A press actuator hangs in its frame by this part, which joins its tubular steel body to the frame's seat. Taking the seat as datum, the body is 175 mm in diameter behind it and has a 185 mm collar, 5 mm long, directly in front of it; the frame's six M12 screws come from the front on a 220 mm circle at 30°, 90° and so on, with an 8 mm dowel on the same circle at 60°, and the seat is 280 mm across. Pressing drives the collar rearward against the part with 100 kN, and 440 kN in a crash, a jammed tool can pull the body forward as hard, and 120 are needed a year for indoor use.

The force enters near the bore and leaves at the screws, so this is a plate in bending. From the collar's contact at about 180 mm diameter to the 220 mm circle the lever is 20 mm. With 20 mm of thickness that gives 100 kN x 20 / (π x 180 x 20² / 6) = 53 N/mm², and 233 in a crash. S355 bears both, and it welds to the body.

I cut the blank from plate, turn it, and then mill and drill it. The bore is 175.1 mm, so it slides over the body up to the collar. The collar takes the pressing force, and a weld behind takes the pull.

The outside is 250 mm, with two flats 224 mm apart. The six holes are tapped M12 right through, so the screws need no nuts behind, and each carries 16.7 kN at full force. In a crash it is 73 kN, so the screws must be of class 12.9, with a proof load of 82 kN; class 10.9 has only 70. They are countersunk on the seating side so that no raised thread lifts the face. The dowel hole is 8 mm.

The part in CadQuery (millimetres):

```python
"""Mounting flange."""

import cadquery as cq

EDGE = 0.5
TUBE_D = 175
FLANGE_D, FLANGE_T, FLANGE_FLATS = 250, 20, 224
FLANGE_CIRCLE, FLANGE_HOLES, FLANGE_THREAD, FLANGE_HOLE_AT = 220, 6, 12, 30
FLANGE_COUNTERSINK = 13
DOWEL_D, DOWEL_AT = 8, 60  # H7
WELD_GAP = 0.1  # it slides over the body up to the collar

bore = TUBE_D + WELD_GAP
flats = cq.Workplane("XY").box(FLANGE_FLATS, FLANGE_D + 2, FLANGE_T, centered=(True, True, False))
flange = (
    cq.Workplane("XY")
    .circle(FLANGE_D / 2)
    .circle(bore / 2)
    .extrude(FLANGE_T)
    .edges("%CIRCLE")
    .chamfer(EDGE)
    .intersect(flats)
    .faces("<Z")
    .workplane(origin=(0, 0, 0))
    .polarArray(FLANGE_CIRCLE / 2, FLANGE_HOLE_AT, 360, FLANGE_HOLES)
    .cskHole(FLANGE_THREAD, FLANGE_COUNTERSINK, 90)
    .faces(">Z")
    .workplane(origin=(0, 0, 0))
    .polarArray(FLANGE_CIRCLE / 2, DOWEL_AT, 360, 1)
    .hole(DOWEL_D)
)

result = flange
```
